In a robot's upper arm, this piece links a connecting rod to the M16 rod that compresses a balance spring. Heights are from the shoulder's axis. The connecting rod's eye is 16 mm thick and 30 mm across, turns on a 12 mm pin, and swings 20° either way. The pin moves between 155 and 87 mm. A ball bushing for a 30 mm shaft guides the piece between 270 and 320 mm, and must stay filled at both ends of travel. The M16 rod screws into the upper end. The pull reaches 8.4 kN, and side thrust is taken elsewhere on the pin. We build 300 a year; it runs dry inside a closed arm.

Balls need a hard, round track, so I start from hardened and ground 30 mm shafting and leave its surface alone. Cutting to length, a milled fork, a cross hole and a thread finish it.

With the pin at 87 mm, the top must still be above 320 mm. The pin hole is 18 mm from the lower end and the piece is 260 mm long, which puts the top at 329 mm.

The fork is 16.6 mm wide, for 0.3 mm on each side of the rod's eye, and 34 mm deep, which leaves 1 mm over the eye at any swing. Its two cheeks are the weakest place. Beside the pin hole they keep about 85 mm² together, so 8.4 kN gives 100 MPa, low for this steel. The pin is a light press fit in an 11.98 mm hole. The M16 thread is 29 mm deep, which gives the rod 26 mm of hold.

The part in OpenSCAD (millimetres):

```openscad
// Slider. z runs up from its lower end, 18 mm under the pin, not from the shoulder's axis.

$fn = 96;
eps = 0.01;

SLIP = 0.04;

CONROD_T = 16;
WRIST_PIN = 12;
FORK_W = CONROD_T + 0.6;
SLIDER_D = 30;
SLIDER_L = 260;
SLIDER_EYE = 18;
SLOT_DEPTH = 34;
SLIDER_CHAMFER = 1;

ROD_D = 16;
ROD_PITCH = 2;
ROD_IN = 26;

// Blind hole for the rod, with the tap's run-out and room under it.
ROD_THREAD = ceil(ROD_IN + 1.5 * ROD_PITCH);
ROD_DEPTH = ROD_THREAD + ceil(2 * ROD_PITCH);

// A hole that runs down from z = 0.
module drill(d, depth) {
    translate([0, 0, -depth])
        cylinder(d = d, h = depth + eps);
}

// A tapped hole is plain at its major diameter.
module drill_tapped(d, pitch, depth, thread) {
    drill(d, thread);
    drill(d - pitch, depth);
}

module slider_blank() {
    r = SLIDER_D / 2;
    c = SLIDER_CHAMFER;
    rotate_extrude()
        polygon([
            [0, 0],
            [r - c, 0],
            [r, c],
            [r, SLIDER_L - c],
            [r - c, SLIDER_L],
            [0, SLIDER_L]
        ]);
}

module slider() {
    difference() {
        slider_blank();

        // Fork slot
        translate([-SLIDER_D, -FORK_W / 2, -eps])
            cube([2 * SLIDER_D, FORK_W, SLOT_DEPTH + eps]);

        // Wrist pin
        translate([0, SLIDER_D / 2, SLIDER_EYE])
            rotate([-90, 0, 0])
                drill(WRIST_PIN - SLIP / 2, SLIDER_D + eps);

        // Rod
        translate([0, 0, SLIDER_L])
            drill_tapped(ROD_D, ROD_PITCH, ROD_DEPTH, ROD_THREAD);
    }
}

slider();
```
